A laser scanner looks out of a dark slot, 24 mm high, round a robot's base. This piece closes the view down into the machine in front of and around the scanner.

- Datum: the base's front face and the top of its ledge.
- The ledge is 26 mm deep along the front. Behind it is open space, with a steel deck 3 mm below the ledge's top. The deck has large openings, but is mostly closed from 85 mm behind the front face on.
- The scanner's round head is 56 mm across, its axis 61 mm behind the front face. It rises through this piece and must not touch it.
- A gloss black panel, 314 mm wide and 2 mm thick, covers the front face and ends level with the ledge.
- The piece must not reflect the scanner's light, nor rise more than a few millimetres into the slot.
- It carries only its own weight and a duster.
- One per robot, 100 robots a year.

Nothing here needs strength or a third dimension, so it is a flat blank, laser cut from 2 mm black ABS sheet. The colour goes right through, so the cut edges need no paint. The sheet has a matt, grained face, which goes up: a gloss one, like the panel's, would mirror the scanner's light.

It is 314 mm wide, like the black panel below, and its front edge reaches 2 mm past the base's face to cover that panel's top edge. The two read as one dark band. From there it runs 96 mm back, beyond the scanner.

The hole is 60 mm across, which leaves 2 mm all round the scanner's head for the stray of base and deck. The front strip lies on the ledge and gives the bonding area. The rest reaches 68 mm further back without support; if somebody presses on it, its rear edge meets the deck after 3 mm. The rear corners have a 10 mm radius, the front ones 2 mm.

The model, in FreeCAD:

```python
"""Slot floor. Its underside lies at z = 0, on the ledge; the base's front face is at y = -153, and +Y runs to the rear."""

import FreeCAD as App
import Part
from FreeCAD import Vector

BASE_FRONT = -153
PANEL_WIDTH = 314
PANEL_WALL = 2
SLOT_FLOOR_DEPTH, SLOT_FLOOR_WALL = 94, 2
LIDAR_Y = -92
LIDAR_HEAD = 56


def upright_edges(shape, y):
    """The vertical edges of shape at y."""
    return [e for e in shape.Edges
            if abs(e.CenterOfMass.y - y) < 0.01 and abs(e.CenterOfMass.z - SLOT_FLOOR_WALL / 2) < 0.01]


front = BASE_FRONT - PANEL_WALL
rear = BASE_FRONT + SLOT_FLOOR_DEPTH

floor = Part.makeBox(PANEL_WIDTH, rear - front, SLOT_FLOOR_WALL, Vector(-PANEL_WIDTH / 2, front, 0))
floor = floor.makeFillet(2, upright_edges(floor, front))
floor = floor.makeFillet(10, upright_edges(floor, rear))
floor = floor.cut(Part.makeCylinder(LIDAR_HEAD / 2 + 2, SLOT_FLOOR_WALL + 2, Vector(0, LIDAR_Y, -1)))

result = floor
Part.show(result)
```
